- A small slide's table rolls on a row of balls along each side. This part is the fixed track for one row; 6,000 a year.
- Datum: the line of the ball centres.
- Balls: thirteen of 4 mm at 5 mm pitch. They must carry load up, down and sideways.
- The table's flank lies 1 mm to one side of the line. A 1.6 mm thick cage runs centred on it.
- On the other side is an aluminium seat: back wall 5.2 mm from the line, 7.6 mm high, 184 mm long between covers. It is only milled, and not true enough to set the track.
- Load: 54 N up or down on an end ball. Life 10,000 km, 0 to 60 °C.
- At assembly the balls are pushed in from one end.

Along a 45° contact, 54 N on an end ball becomes 76 N. Under a 4 mm ball that needs bearing steel at about 60 HRC. The strip is 100Cr6 flat bar, grooved soft, hardened through and then ground, because hardening bends a slender bar.

The track is a gothic arch of 2.08 mm radius, 0.52 of the ball. The ball touches each flank at 45°, so the strip takes load up, down and sideways toward its back. A round relief in the root gives the grinding wheel's tip room.

The section is 4 x 7.2 mm. Its face lies 1 mm from the ball line, which leaves the cage 0.2 mm. About 2.6 mm of steel remains behind the relief. Back, top and bottom each keep 0.2 mm for epoxy. It sets while a master holds the strip by its track, and so takes up the errors of the milled seat.

At 183.2 mm it clears both covers. The track opens over the last few millimetres at each end, so that balls enter without chipping an edge.

CAD program (OpenSCAD, mm):

```openscad
// Raceway. Origin: on the line of the balls' centres, at half length.

$fn = 96;

ball_d = 4;
guide_gap = 2;  // between the table's flank and the raceway
arch_r = 0.52 * ball_d;  // gothic arch: each ball touches its two tracks at four points, 45 degrees off the level
arch_shift = (arch_r - ball_d / 2) / sqrt(2);
relief_d = 1.587;  // round relief in the arch's root
relief_at = 1.6;  // its centre from the ball's
race_t = 4;
race_h = 7.2;
race_l = 183.2;
run_in_d = 3.969;  // the raceway's track opens toward each end
run_in_depth = 0.3;
run_in_l = 3;

face = guide_gap / 2;

// Section of a ground gothic arch, with the relief in its root; the ball's centre is at the origin and the root lies toward +x.
module ball_track() {
    intersection() {
        translate([-arch_shift, -arch_shift]) circle(arch_r);  // upper flank
        translate([-arch_shift, arch_shift]) circle(arch_r);  // lower flank
    }
    translate([relief_at, 0]) circle(d = relief_d);
}

difference() {
    linear_extrude(race_l, center = true)
        difference() {
            translate([face, -race_h / 2]) square([race_t, race_h]);
            ball_track();
        }
    for (s = [1, -1])  // run-ins
        translate([run_in_depth, 0, s * race_l / 2])
            rotate([0, s * atan(run_in_depth / run_in_l), 0])
                cylinder(d = run_in_d, h = 4 * run_in_l, center = true);
}
```
